Your flap carries a toy robot's head. Shut, it fills an opening in the car's bonnet; 84° further up, it stands behind the head.

Datum: the hinge, a 2.5 mm steel pin along x; head up, y rearward, z up. The opening is 25.5 mm wide and reaches 34.4 mm forward. With the flap shut, the bonnet's top slopes 16° down toward the nose and passes 8.8 mm from the axis.

The head's flat back lies at y −8. It takes a screw at z 17, in a 7.4 mm boss that stands out to y −6, and has a 2.4 mm locating hole at z 8. Its top swings 33.5 mm from the hinge, and has to pass through the opening in front of you. Lugs beside you, x 13.2 to 16.1, should push the flap up with their front edges at y −3.8. Fixed stops, x 12.9 to 19, y −6.3, z −9 to −5, should keep it from falling back. Lamp wires enter on both sides near the hinge. A child may pull the head with 70 N. 200,000 a year.

Shut, the flap's back has to continue the bonnet. It swings 84° and the bonnet slopes 16°, so with the head up the back leans 90 + 16 − 84 = 22° forward. That makes it a hollow wedge, moulded in ABS with 1.5 mm walls.

It is 24.8 mm wide, which leaves 0.35 mm on each side, and reaches 30 mm above the hinge. The 4 mm left open in front let the head's top through, which swings 33.5 mm from the hinge.

Two tails below the hinge reach out to x 15.5, between the stops and the lugs' edges. As the lugs turn, they press on the tails and raise the head, so it needs no spring.

The tails are the weak spot. 70 N backward at the head's screw presses 70 x 17 / 8.7 = 137 N on them. At 2 x 3.5 mm, each would see 69 x 1.8 / 2.33 = 53 MPa. ABS bears about 42, so the head would hold about 55 N there, 15 N short of the child's pull. So each tail is 6 mm tall, up to z −3, and sees 69 x 1.8 / 4 = 31 MPa.

A sunk boss takes the screw, a peg keeps the head from turning, and notches let the wires in.

The model, in CadQuery:

```python
"""Flap."""

from math import radians, tan
import cadquery as cq

WALL = 1.5
RIB = 1.2
COVE = WALL / 2  # the radius in the inside corner between two walls
DRAFT = 1
TAPER = 0.6  # the draft of ribs, bores and tall walls
PIN_HOLE = 2.7
LEAD_IN = 0.3
CLEAR = 2.5
COUNTERBORE = 5
FLAP_X = 12.4
FACE_Y = -8
FLAP_PLANE, FLAP_LEAN, FLAP_TOP = 7.4, 22, 30  # the flap's underside from the hinge, its lean, and its height
FACE_SCREW_Z = 17
CAP_X = 9.2
FACE_PEG_Z = 8
FLAP_WIRES = (-4.4, 4.1)  # where the lamps' wires enter the flap's sides, close to the hinge's axis
FLAP_TAIL = (-3.8, -9, 15.5)  # front edge of the lugs, on which the flap's tails bear, and how far down and out the tails reach


def front(y):
    """A workplane across the flap at y, facing the front (-y)."""
    return cq.Workplane("XZ", origin=(0, y, 0))


def cone(z, d, start, end):
    """A drafted round body along y, narrowing from start to end."""
    depth = abs(end - start)
    way = 1 if end > start else -1
    return cq.Workplane(obj=cq.Solid.makeCone(
        d / 2, d / 2 - depth * tan(radians(TAPER)), depth, cq.Vector(0, start, z), cq.Vector(0, way, 0)))


def under(by):
    """The space in front of the leaning underside, moved out by this much."""
    return (
        cq.Workplane("XY")
        .box(40, 80, 90)
        .translate((0, FLAP_PLANE + by - 40, 5))
        .rotate((0, 0, 0), (1, 0, 0), FLAP_LEAN)
    )


inner = FLAP_X - WALL
box = [(CAP_X + 0.6, FLAP_TOP), (FLAP_X, 22), (FLAP_X, -12), (-FLAP_X, -12), (-FLAP_X, 22), (-CAP_X - 0.6, FLAP_TOP)]
y, z, x = FLAP_TAIL
ears = (
    cq.Workplane("YZ")
    .polyline([(FACE_Y, 40), (FACE_Y, 3), (y - 2, -1), (y - 2, z), (y, z), (3, -2), (4, 0.5), (14, 0.7), (14, 40)])
    .close()
    .extrude(20, both=True)
)

flap = (
    front(FACE_Y)
    .moveTo(-FLAP_X, -12)
    .rect(2 * FLAP_X, FLAP_TOP + 12, centered=False)
    .extrude(-(14 - FACE_Y), taper=TAPER)
    .intersect(under(WALL))
    .intersect(ears)
)

room = (
    front(FACE_Y)
    .polyline(box)
    .close()
    .offset2D(-WALL)
    .extrude(-(14 - FACE_Y), taper=TAPER)
    .intersect(under(0))
)
flap = flap.cut(room.faces(">Y").edges().fillet(COVE))

corners = (
    front(FACE_Y)
    .polyline([(CAP_X + 0.3, FLAP_TOP + 1), (FLAP_X + 0.3, 21), (FLAP_X + 3, FLAP_TOP + 1)])
    .close()
    .extrude(FACE_Y, taper=TAPER)
    .intersect(under(0))
    .mirror("YZ", union=True)
)
flap = flap.cut(corners)

# tails, on thickened ears, and tall enough for a child's pull on the head
tails = (
    front(y)
    .moveTo(inner + 0.5, z)
    .rect(x - inner - 0.5, 6, centered=False)
    .extrude(2)
    .mirror("YZ", union=True)
)
thickening = (
    front(10)
    .moveTo(inner - WALL, -12)
    .rect(WALL + 0.5, 14.6, centered=False)
    .extrude(10 - FACE_Y, taper=TAPER)
    .intersect(ears)
    .intersect(under(0.2))
    .mirror("YZ", union=True)
)
flap = flap.union(tails).union(thickening)

# pin holes, with a lead-in at their mouths
lead = 1.5 * LEAD_IN + 0.1
mouth_radius = PIN_HOLE / 2 + LEAD_IN + 0.1
lead_in = cq.Solid.makeCone(mouth_radius, mouth_radius - lead, lead, cq.Vector(FLAP_X, 0, 0), cq.Vector(-1, 0, 0))
pin_holes = (
    cq.Workplane("YZ", origin=(1, 0, 0))
    .circle(PIN_HOLE / 2)
    .extrude(FLAP_X - 0.1 - 1)
    .union(cq.Workplane(obj=lead_in))
    .mirror("YZ", union=True)
)
flap = flap.cut(pin_holes)

wires = (
    front(FACE_Y)
    .moveTo(inner - 0.5, FLAP_WIRES[1] - 0.9)
    .rect(FLAP_X + 1 - inner + 0.5, 1.8, centered=False)
    .extrude(-(FLAP_WIRES[0] + 0.9 - FACE_Y), taper=DRAFT)
    .mirror("YZ", union=True)
)
flap = flap.cut(wires)

flap = flap.union(cone(FACE_SCREW_Z, COUNTERBORE + 2 * RIB + 0.3, 8, FACE_Y + 2).intersect(under(WALL / 2)))
flap = flap.cut(cone(FACE_SCREW_Z, COUNTERBORE + 0.3, 8, FACE_Y + 2 + WALL))
flap = flap.cut(front(0).center(0, FACE_SCREW_Z).circle(CLEAR / 2).extrude(-FACE_Y))
flap = flap.union(cone(FACE_PEG_Z, 2.6, 10, FACE_Y - 2).intersect(under(WALL / 2)))

result = flap
```
